- Keeps water from the live contact plates in a cable clamp's jaw, and holds the plates in. One shape must serve upper and lower jaw.
- Origin: centre of the closing face; x across the cables, y along, z into the jaw. The jaw's own face lies at z = 0.75, where the troughs are widest; only a land 16 wide between the troughs reaches z = 0.
- Cables, 9.6 to 12.8 mm thick, at x = ±17, in elliptical troughs 18 wide × 6.2 deep (x = 17) and 16 × 6 (x = −17).
- Four toothed plates, 2.28 thick, at y = ±5.25 and ±19.25, in slots 2.8 wide. Between the cables their edge is at z = 6.5; the combs reach x = ±22.5, in pockets 4.7 wide and 8.9 deep.
- Empty pockets, 3.4 wide, at y = 0 and ±12.25, from x = ±8.5 to ±23.7. A 2.5 mm rib crosses one at x = −17, y = 0.
- Two M8 bolts cross the closing face at x = 0, y = ±12.25, in holes 8.9 wide, and a spring 4.6 thick crosses it at the origin. The seal must clear them.
- Sealed length beyond the outer plates: 7 mm. Nothing may pass y = ±27.7.
- Sun, rain, frost. 600,000 a year, pushed in by hand.

One piece has to shut the plates' slots and the pockets in the jaw's face, and it has to yield round cables of different sizes. EPDM rubber stands the weather and moulds to this shape.

Two pads fill the troughs. Each has a hollow 8.4 mm wide and 2.1 mm deep, close to the smallest cable's curve, which runs right to the ends. The pads are 54.8 mm long, which puts their ends 7.0 mm past the outer plates, and all of that length seals. Wider mouths at the ends would spoil this: at x = 17, a mouth 12.4 mm wide is too wide to seal on a 9.6 mm cable, and even 0.5 mm of it would leave a sealed length of only 6.5 mm, 0.5 mm short.

Four tongues link the pads and fill the slots up to the plates' edges at 6.5 mm. Boots surround the combs, and plugs fill the empty pockets. All are 0.25 mm oversize on each side, so they seal and hold by squeeze, and a 0.4 mm chamfer leads them in. The passages for the plates are 0.05 mm tight on each face. One plug is split round the jaw's rib, so the seal goes in only the right way round.

The model, in CadQuery:

```python
"""Seal."""

from math import radians, tan
import cadquery as cq

FACE = 0.75
FINE_DRAFT = 0.6
EDGE_R = 0.6
MAIN_X, TAP_X = 17, -17  # channels for HD 626 cores, 9.6 to 12.8 over the insulation
TROUGHS = {MAIN_X: (9, 6.2), TAP_X: (8, 6)}  # half width, depth
NOTCH_X = 14
BOLT_PITCH = 24.5
BOLT_YS = (-BOLT_PITCH / 2, BOLT_PITCH / 2)
CORE_W, CORE_START, CORE_END, KEY_W = 3.4, 8.5, 23.7, 2.5  # pockets under the pads; a rib across one of them keys the seal
BLADE_T, BLADE_OFFSET, SLOT_PLAY = 2.28, 7, 0.15  # a blade on each side of each bolt
BLADE_YS = [y + side * BLADE_OFFSET for y in BOLT_YS for side in (-1, 1)]
BLADE_L, BLADE_EDGE, BLADE_SHOULDER, BLADE_BACK = 45, 6.5, 12.5, 18
SLOT_W = BLADE_T + SLOT_PLAY + 2 * BLADE_BACK * tan(radians(FINE_DRAFT))  # at its mouth
BACK_W, BLADE_CORNER, BRIDGE_R = 16, 3, 2
TOOTH_PITCH, TOOTH_TIPS, TOOTH_LAND = 2.6, (0.15, 0.7, 0.15), 0.4  # chisel edges; the outer ones reach further, round the conductor
GULLET_APEX, GULLET_R, BUTTRESS = 5.3, 0.5, 30  # round roots; an outer tooth's back slopes, against splaying
PAD_HALF_L = 27.4  # the outer teeth stand 7 behind the pads' ends
LIPS = {MAIN_X: 7, TAP_X: 5.8}  # half width over a pad's lips
HOLLOW = (4.2, 2.1)  # half width and depth; hugs the smallest cable right to the pad's ends, where a wider mouth wouldn't seal
BOOT_WALL, PLUG_TOP = 1.2, 8.5  # a boot round each comb enters the body
SQUEEZE, PLUG_LEAD, SOFT_GRIP = 0.25, 0.4, 0.05  # a side: plug over its socket, its chamfer, fit on blades and in troughs


def arch(x, half_width, foot, top):
    """A circular segment across the cables, standing on a skirt that reaches below the seal plane."""
    left, right = x - half_width, x + half_width
    return (
        cq.Workplane("XZ")
        .moveTo(left, foot)
        .threePointArc((x, top), (right, foot))
        .lineTo(right, -1)
        .lineTo(left, -1)
        .close()
    )


def blade_back():
    """Corners of the blade's back, from the main end to the tap end."""
    end = BLADE_L / 2
    half = [(end, BLADE_SHOULDER - BLADE_CORNER), (end - BLADE_CORNER, BLADE_SHOULDER), (NOTCH_X, BLADE_SHOULDER), (BACK_W / 2, BLADE_BACK)]
    return half + [(-x, z) for x, z in half[::-1]]


def blade_corners():
    """The outline as (x, z, radius): a comb over each channel, the bridge between them, and the back."""
    comb, lean = [], tan(radians(BUTTRESS))
    for i, tip in enumerate(TOOTH_TIPS, -1):
        x = MAIN_X + i * TOOTH_PITCH
        comb += [(x - TOOTH_LAND / 2, tip, 0), (x + TOOTH_LAND / 2, tip, 0), (x + TOOTH_PITCH / 2, GULLET_APEX, GULLET_R)]
    (first, tip, _), (last, _, _) = comb[0], comb[-2]
    half = [(first - (BLADE_EDGE - tip) * lean, BLADE_EDGE, BRIDGE_R), *comb[:-1], (BLADE_L / 2, tip + (BLADE_L / 2 - last) / lean, 0)]
    return [(-x, z, radius) for x, z, radius in half[::-1]] + half + [(x, z, 0) for x, z in blade_back()]


def blade_outline():
    outline = cq.Wire.makePolygon([cq.Vector(x, 0, z) for x, z, _ in blade_corners()], close=True)
    for x, z, radius in blade_corners():
        if radius:
            corner = cq.Vector(x, 0, z)
            nearest = min(outline.Vertices(), key=lambda v: (v.Center() - corner).Length)
            outline = outline.fillet2D(radius, [nearest])
    return outline


def plugs(spans, width, bottom, top):
    """Rounded plugs across the cables, one for each (first x, last x, y) of their sockets."""
    bodies = cq.Workplane("XY")
    for start, end, y in spans:
        bodies = bodies.union(
            cq.Workplane("XY", origin=((start + end) / 2, y, bottom))
            .rect(abs(end - start) + 2 * SQUEEZE, width + 2 * SQUEEZE)
            .extrude(top - bottom)
            .edges("|Z")
            .fillet(1 + SQUEEZE)
            .faces(">Z")
            .edges()
            .chamfer(PLUG_LEAD)
        )
    return bodies


def core_plugs():
    beside_bolts = [(side * CORE_START, side * CORE_END, y) for side in (-1, 1) for y in BOLT_YS]
    middle = [(CORE_START, CORE_END, 0), (-CORE_START, TAP_X + KEY_W / 2, 0), (TAP_X - KEY_W / 2, -CORE_END, 0)]
    return plugs(beside_bolts + middle, CORE_W, FACE, PLUG_TOP)


def boots():
    spans = [(side * CORE_START, side * (BLADE_L / 2 + BOOT_WALL), y) for side in (-1, 1) for y in BLADE_YS]
    return plugs(spans, BLADE_T + 2 * BOOT_WALL, FACE, PLUG_TOP)


def pad_hollows():
    """The cable beds of a seal, each the same from end to end."""
    hollows = cq.Workplane("XY")
    for x in TROUGHS:
        bed = arch(x, HOLLOW[0], 0, HOLLOW[1]).extrude(2 * PAD_HALF_L)
        hollows = hollows.union(bed.translate((0, PAD_HALF_L, 0)))
    return hollows


# pads, with a lip along each side of the hollow; their rounded ends stand out of the bodies
seal = cq.Workplane("XY")
for x, (half_width, depth) in TROUGHS.items():
    lip, edge = LIPS[x], half_width + SOFT_GRIP
    pad = (
        cq.Workplane("XZ")
        .moveTo(x - lip, 0)
        .lineTo(x + lip, 0)
        .lineTo(x + edge, FACE)
        .ellipseArc(edge, depth - FACE + SOFT_GRIP, 0, 180)
        .close()
        .extrude(PAD_HALF_L)
        .faces("<Y")
        .edges("%ELLIPSE")
        .fillet(EDGE_R)
        .mirror("XZ", union=True)
    )
    seal = seal.union(pad)

# tongues link the pads and shut the slots under the bridges; boots and plugs shut the pockets
tongues = plugs([(TAP_X, MAIN_X, y) for y in BLADE_YS], SLOT_W, 0, BLADE_EDGE)
seal = seal.union(tongues.union(boots()).union(core_plugs()))

# a passage that grips each blade and its teeth
passage_t = BLADE_T - 2 * SOFT_GRIP
passage = (
    cq.Workplane("XZ")
    .add(blade_outline())
    .toPending()
    .offset2D(-SOFT_GRIP, "intersection")
    .extrude(passage_t)
)
for y in BLADE_YS:
    seal = seal.cut(passage.translate((0, y + passage_t / 2, 0)))
seal = seal.cut(pad_hollows())

result = seal
```
